The top of a tall cabinet is made of two boards joined edge to edge; this is the rear one, against the wall. Positions are in mm from the case's rear face and its centreline.

- The front board is cherry, 16 thick and 424 long, with its ends at ±212 and their upper arrises rounded by 2. Its joint edge lies 146 in front of the rear face.
- The top lies on rails and is fixed at the front only. At the back, two wooden clips draw it down, each by a 3 mm screw at ±70, 53 from the rear face, which enters 13 from below.
- The ends are seen and touched; the rear edge faces the wall, at least 6 away, as the fittings of a wall strap lie between.
- Humidity runs from 35 to 75% over the year, and the top must be free to move in depth.
- 60 are needed a year.

It has to look like one piece with its neighbour, so it is cherry of the same 16 mm thickness, with the grain along its 424 mm length. That puts the seasonal movement in the depth, where the clips allow it. 

The board is routed flat and square, then glued to the front one on the bench. Only the upper arrises of its two ends are rounded, by 2 mm. The joint edge stays sharp so that the seam closes, and the wall edge has no need of it.

Two pilots, 2.1 mm wide, are drilled from below for the clip screws. At 13.5 deep they clear the screw's point and leave 2.5 mm of wood, so nothing shows above.

The model, in FreeCAD:

```python
"""Rear top board: its joint edge lies on y = 0, the case's rear face on y = 146, and its upper face on z = 0."""

import FreeCAD as App
import Part
from FreeCAD import Vector

WIDTH = 340
DEPTH = 250
FRAME_T = 22  # rails
TOP_T, OVERHANG, TOP_R = 16, 42, 2
BACK_T = 6
BUTTON_X = 70
BUTTON_SCREW = 22
BUTTON_ROOM = 3
PILOT = 2.1
TOP_PILOT_L = 13.5
TOP_BOARD_W = (DEPTH + OVERHANG) / 2  # two boards, glued edge to edge
BUTTON_Y = DEPTH - BACK_T - FRAME_T - BUTTON_ROOM  # the shoulders of the clips (buttons), from the case's front

length = WIDTH + 2 * OVERHANG
board = Part.makeBox(length, TOP_BOARD_W, TOP_T, Vector(-length / 2, 0, -TOP_T))
end_edges = [
    e for e in board.Edges
    if abs(e.CenterOfMass.z) < 1e-6 and abs(abs(e.CenterOfMass.x) - length / 2) < 1e-6
]
board = board.makeFillet(TOP_R, end_edges)

pilots = [
    Part.makeCylinder(
        PILOT / 2,
        TOP_PILOT_L,
        Vector(s * BUTTON_X, BUTTON_Y - BUTTON_SCREW + OVERHANG - TOP_BOARD_W, -TOP_T),
    )
    for s in (-1, 1)
]

result = board.cut(pilots)
Part.show(result)
```
